Rubber drying lips on a floor robot must bend by a set amount and no more, so small wheels take the load after that. Each wheel turns on a fixed steel sleeve, 10 mm outside, between two cheeks 23 mm apart. The sleeve's bolt is clamped in upright slots, in which it can be raised by up to 5 mm. The sleeve's axis is the datum: it is 29 mm above the floor when the lips first touch, and the wheel should carry once they have come down another 4 mm. The nearest metal ahead is 30 mm from the axis. A wheel carries 60 N at 1.2 m/s, and about 860 N for a moment if someone steps on the unit. It runs wet, in grit and detergent, ungreased. The need is 1,600 a year.

29 mm less 4 mm of bend fixes the radius at 25 mm. PA6 runs on steel without grease and does not rust, and 1,600 a year justify a simple two-part mould.

The wheel is its own bearing. Its hub is 22 mm wide, which leaves 0.5 mm to each cheek. Pressure on the sleeve is 60 / (10 × 22) = 0.27 MPa, and 3.9 MPa under a foot. The bore is 10.3 mm in the middle and 10.35 at the ends. Soaked nylon grows by up to about 2.5% all over, which opens the bore and takes 0.55 mm of the 1 mm between hub and cheeks, so the wheel stays free.

Those pressures need the whole hub to bear, so the bore is almost straight. With ends of 10.6 mm a new wheel would sit on a band of some 4 mm in the middle. That would make 60 / (10 × 4) = 1.5 MPa, and at 1.2 × 5 / 25 = 0.24 m/s of sliding 0.36 MPa m/s, over three times the 0.1 or so that dry nylon stands for long. Polished pins, each 11 mm long, still draw from nylon at the smaller draft, and a wear of 0.025 mm brings the whole hub to bear, at 0.27 × 0.24 = 0.065 MPa m/s.

Soaking also adds 0.6 mm to the radius of the tread, of which the wider bore gives back 0.1 mm. A soaked wheel therefore carries 0.5 mm sooner than a dry one, and the lips bend by that much less. Once the wheels are soaked, their sleeves must be raised by 0.5 mm in the slots.

The mould parts in the middle plane, so everything tapers away from it: the tread goes from 50 mm across to 49.2 near its edges, and bore, hub and rim have draft as well.

A solid wheel would sink and cool slowly. Instead a 2.8 mm web joins a hub and a rim of about 3 mm, so the walls are nearly even.

The part in FreeCAD (millimetres):

```python
"""Support wheel."""

import math

import FreeCAD as App
import Part
from FreeCAD import Vector

SUPPORT_D = 50
SUPPORT_WIDTH = 22
SLEEVE = (10, 7)


def both_sides(half):
    """An outline from its half on one side of the x axis."""
    return [*half, *[(x, -y, *r) for x, y, *r in reversed(half)]]


def outline(points):
    """A polygon in the XZ plane with round corners; a third number at a corner is its own radius."""
    corners = [Vector(p[0], 0, p[1]) for p in points]
    arcs = []
    for i, (x, y, *own) in enumerate(points):
        corner = corners[i]
        if not own:
            arcs.append((corner, None, corner))
            continue
        radius = own[0]
        before = (corners[i - 1] - corner).normalize()
        after = (corners[(i + 1) % len(corners)] - corner).normalize()
        angle = before.getAngle(after) / 2
        length = radius / math.tan(angle)
        middle = (before + after).normalize() * (radius / math.sin(angle) - radius)
        arcs.append((corner + before * length, corner + middle, corner + after * length))

    edges = []
    for i, (start, middle, end) in enumerate(arcs):
        edges.append(Part.LineSegment(arcs[i - 1][2], start).toShape())
        if middle is not None:
            edges.append(Part.Arc(start, middle, end).toShape())
    return Part.Face(Part.Wire(edges))


def turned(points):
    """Revolves (radius, z) points about z."""
    return outline(points).revolve(Vector(0, 0, 0), Vector(0, 0, 1), 360)


r, z, hub = SUPPORT_D / 2, SUPPORT_WIDTH / 2, SLEEVE[0] / 2
# The bore is almost straight, so that the whole hub soon bears on the sleeve
half = [(hub + 0.175, z), (hub + 2.8, z), (hub + 3.1, 1.4, 1), (r - 3.4, 1.4, 1), (r - 3.1, z - 1), (r - 0.4, z - 1, 1.5)]

result = turned([(hub + 0.15, 0), *half, (r, 0), *both_sides(half)[len(half):]])
Part.show(result)
```
